We need a link that drives the swinging arm of an air-powered unit from a rocking plate. It must carry 6.2 kN, pushed or pulled, at 102.3 mm between pin centres. Both pins are 15 mm and parallel.

At the arm's end the pin sits in a forked lug with a 17 mm slot. The slot's floor is 24 mm from the pin, and the lug is rounded at 21 mm. At the other end is the rocking plate, 16 mm thick, whose eye has its own bush. The pin there must be held over a width of 35 mm.

The plate also pivots on a clevis, 33.6 mm from our pin. That clevis is 38 mm wide and rounded at 20 mm, and our end swings round it. Behind its pin the clevis runs on with a flat underside, 20 mm below the pin, and our pin swings under it to 4.5 mm behind. Over the middle 60 mm, other links sweep to within about 8 mm of our centre line.

Both joints turn through more than 90 degrees each stroke, and nobody will grease them. Make 300 a year.

One end must enter a slot and the other must straddle a plate, so the link has a tongue and a fork. It is milled from C45 flat bar, with both eyes finished in one set-up to hold the 102.3 mm.

The tongue is 16.5 mm thick in the 17 mm slot. Its 17 mm bore takes a dry composite bush, 15 mm long, at 6200 / (15 x 15) = 28 MPa. The link thickens to 35 mm only 35 mm from the pin, well clear of the lug. The fork is 17 mm wide, with 9 mm cheeks.

Both eyes have a 12.5 mm radius. At the fork, that leaves 33.6 - 20 - 12.5 = 1.1 mm to the clevis's round end, and 33.3 - 20 - 12.5 = 0.8 mm to its flat underside, where our pin hangs 33.3 mm below the clevis's. On the tongue it leaves 4 mm round the bush. There the section is 8 x 16.5 mm and carries 47 MPa, the highest in the link.

The shank is 12 mm wide to let the other links pass, and at its thinnest carries 31 MPa. It runs into the eyes with 20 mm radii.

The part in FreeCAD (millimetres):

```python
"""Link."""

import math
import FreeCAD as App
import Part
from FreeCAD import Vector

LEAD = 0.5  # lead-in chamfer of the bores
LINK_L = 102.3
EYE_R = 21
EYE_W = 35
FORK_W = 17
PIN_D = 15
LINK_BORE = 17
LINK_T, LINK_EYE_R, LINK_BLEND = 16.5, 12.5, 20
LINK_W = 12
TONGUE_L = 35
LINK_FORK = 30


def through(d, thickness, lead):
    """A hole from z = 0 downward."""
    r = d / 2
    hole = Part.makeCylinder(r, thickness, Vector(0, 0, -thickness))
    top = Part.makeCone(r, r + lead, lead, Vector(0, 0, -lead))
    bottom = Part.makeCone(r + lead, r, lead, Vector(0, 0, -thickness))
    return hole.fuse([top, bottom]).removeSplitter()


def sink(shape, tool, z, places):
    """Cuts a hole at each (x, y), from the height z down."""
    return shape.cut([tool.translated(Vector(x, y, z)) for x, y in places])


def link_outline(length, width):
    # centre of the blend between the eye and the upper side of the bar
    reach = LINK_EYE_R + LINK_BLEND
    cy = width / 2 + LINK_BLEND
    cx = math.sqrt(reach**2 - cy**2)

    # the blend's ends on the eye and on the bar, and its middle
    ex, ey = cx * LINK_EYE_R / reach, cy * LINK_EYE_R / reach
    bx, by = cx, width / 2
    angle = (math.atan2(cy, cx) + math.pi / 2) / 2
    mx, my = cx - LINK_BLEND * math.cos(angle), cy - LINK_BLEND * math.sin(angle)

    def left(x, y):
        return Vector(x, y, 0)

    def right(x, y):
        return Vector(length - x, y, 0)

    curves = [
        Part.LineSegment(left(bx, -by), right(bx, -by)),
        Part.Arc(right(bx, -by), right(mx, -my), right(ex, -ey)),
        Part.Arc(right(ex, -ey), right(-LINK_EYE_R, 0), right(ex, ey)),
        Part.Arc(right(ex, ey), right(mx, my), right(bx, by)),
        Part.LineSegment(right(bx, by), left(bx, by)),
        Part.Arc(left(bx, by), left(mx, my), left(ex, ey)),
        Part.Arc(left(ex, ey), left(-LINK_EYE_R, 0), left(ex, -ey)),
        Part.Arc(left(ex, -ey), left(mx, -my), left(bx, -by)),
    ]
    return Part.Face(Part.Wire([c.toShape() for c in curves]))


length = LINK_L
width = LINK_W
fork = LINK_FORK

link = link_outline(length, width).extrude(Vector(0, 0, EYE_W))
link.translate(Vector(0, 0, -EYE_W / 2))
for z in (LINK_T / 2, -LINK_T / 2 - EYE_W):
    link = link.cut(Part.makeBox(EYE_R + TONGUE_L, 2 * EYE_R, EYE_W, Vector(-EYE_R, -EYE_R, z)))
link = link.cut(Part.makeBox(fork + EYE_R, 2 * EYE_R, FORK_W, Vector(length - fork, -EYE_R, -FORK_W / 2)))
link = sink(link, through(LINK_BORE, LINK_T, LEAD), LINK_T / 2, [(0, 0)])
link = sink(link, through(PIN_D, EYE_W, LEAD), EYE_W / 2, [(length, 0)])

result = link.removeSplitter()
Part.show(result)
```
